- Hinges a two-wheel bogie to the arm that lifts a pallet fork; one pin on each side of each bogie.
- Datum: the bogie plate's inner face, distances outward along the pin.
- Bogie plate: 0 to 8 mm. Lifting arm: 9 to 21 mm. Both have 16 mm bores.
- The load wheels run 6 mm inside the datum. The fork's wall stands 34 mm outside it.
- Load: 3.75 kN across the pin from the rated payload.
- Motion: the bogie swings 45° at each lift.
- The inner side cannot be reached once the wheels are in.
- Indoors on dry floors, in dirt.
- 600 a year.

Plate and arm overlap side by side, so the pin bends between them. With 11 mm from middle to middle, 3.75 kN makes 41 N m, or about 100 MPa in a 16 mm pin. 42CrMo4 leaves a wide margin and wears better than mild steel.

It is turned in one piece. The head is 21 mm across and 3 mm thick and goes on the inside, where it leaves 3 mm to the wheels. Once they are fitted, the pin cannot come out that way.

The outer end has a groove for a standard 16 mm circlip, 0.3 mm beyond the 21 mm grip so the joint stays free. The pin ends 25 mm from the datum, 9 mm short of the fork's wall. The shank is 15.96 mm, a running fit, and the tip is chamfered for assembly.

The part in CadQuery (millimetres):

```python
"""Bogie pin. Its head is shut in between the bogie plate and the wheels. z = 0 is the plate's inner face, and the shank runs outward along -z."""

import cadquery as cq

CHEEK_T = 12
BOGIE_T, BOGIE_Y, ARM_Y, BOGIE_PIN_D = 8, 45, 56, 16
BOGIE_GRIP = ARM_Y + CHEEK_T / 2 - BOGIE_Y + BOGIE_T / 2

CLIPS = {8: (7.6, 0.8, 0.9), 16: (15.2, 1, 1.1), 20: (19, 1.2, 1.3), 25: (23.9, 1.2, 1.3)}  # DIN 471: groove, ring, groove's width
size = BOGIE_PIN_D
grip = BOGIE_GRIP

r, (groove, _, wide), head = size / 2 - 0.02, CLIPS[size], size / 2 + (2.5 if size > 8 else 2)
far = -grip - 0.3 - wide
pin = (
    cq.Workplane("XZ")
    .polyline([
        (0, 3), (head - 0.5, 3), (head, 2.5), (head, 0),
        (r, 0), (r, far + wide), (groove / 2, far + wide), (groove / 2, far),
        (r, far), (r, far - 1.7), (r - 0.8, far - 2.5), (0, far - 2.5),
    ])
    .close()
    .revolve(360, (0, 0, 0), (0, 1, 0))
)

result = pin
```
